An exhaust pipe runs level above a vehicle's steel deck. One end is fixed at the silencer and the other hangs on a soft bellows. This stay carries the pipe near the bellows.

Requirements, from the deck's top face and the pipe's axis:
- The pipe is 50 mm in diameter, stainless, with its axis 475 mm above the deck.
- The deck has one M8 thread, 40 mm to the side of the axis and 26 mm along the pipe from where the stay meets it.
- The stay carries 2.5 kg, and 120 N in shocks.
- It must let the pipe grow 4 mm lengthwise when hot, but hold it sideways.
- The pipe's skin gets very hot, and the deck may be wet.
- 50 a year.

A strap gives one way and is stiff the other, which is just what the pipe asks. I stand a strip 40 mm wide and 4 mm thick across the pipe. Foot and pipe hold both its ends, with about 440 mm free between them, so 4 mm of growth bends it with 6 × 193,000 × 4 × 2 / 440² = 48 MPa. Sideways its 40 mm width resists. Standing free it would buckle at about 520 N, over four times the shock load.

The strap leans 40 mm on its way up, since the bolt lies that far to the side. Its top is cut to the pipe's radius, a saddle that is welded on. The foot is folded from the same blank with an inner radius of 6 mm. Its 10 mm hole leaves the M8 bolt some play to find its thread.

It is laser-cut from 304, like the pipe, so the weld joins equal metals and stands the heat. It is passivated with the pipe.

CAD program (OpenSCAD, mm):

```openscad
/*
Front stay. y points up from the deck's top face and z runs along the pipe,
whose axis lies at x = 40; the bolt is at x = 0.
*/

$fn = 96;
eps = 0.01;

CLEAR_8 = 9;
DECK_Z = 605;
PIPE_D = 50;
TURBINE_AT = [-215, 25, 1080];
PIPE_STRAP = [40, 4];
PIPE_STRAP_BOLT = 26;
STRAP_LEAN = 40;

w = PIPE_STRAP[0];
t = PIPE_STRAP[1];
high = TURBINE_AT[2] - DECK_Z;
bend_r = 1.5 * t;

function arc(c, r, from, to, n = 24) =
    [for (i = [0:n]) let (a = from + (to - from) * i / n) c + r * [cos(a), sin(a)]];

// The foot, its bend and the start of the flat strap, seen along x.
module foot() {
    c = [bend_r + t, bend_r + t];
    leg = PIPE_STRAP_BOLT + 14;
    rotate([90, 0, 90])
        linear_extrude(w, center = true)
            polygon(concat(
                [[w, 0]],
                arc(c, bend_r + t, 270, 180),
                [[0, leg], [t, leg]],
                arc(c, bend_r, 180, 270),
                [[w, t]]
            ));
}

// A strap that stands on y = 0, with its foot folded up along z.
module pipe_strap() {
    difference() {
        union() {
            linear_extrude(t) children();
            foot();
        }
        translate([0, -eps, PIPE_STRAP_BOLT])
            rotate([-90, 0, 0])
                cylinder(h = t + 2 * eps, r = CLEAR_8 / 2 + 0.5);
    }
}

edge = [
    [w / 2, 2.5 * t],
    [w / 2, w],
    [STRAP_LEAN + w / 2, high - 2 * w],
    [STRAP_LEAN + w / 2, high - 10]
];

pipe_strap()
    difference() {
        polygon(concat(edge, [for (i = [len(edge) - 1:-1:0]) edge[i] - [w, 0]]));
        translate([STRAP_LEAN, high]) circle(d = PIPE_D);
    }
```
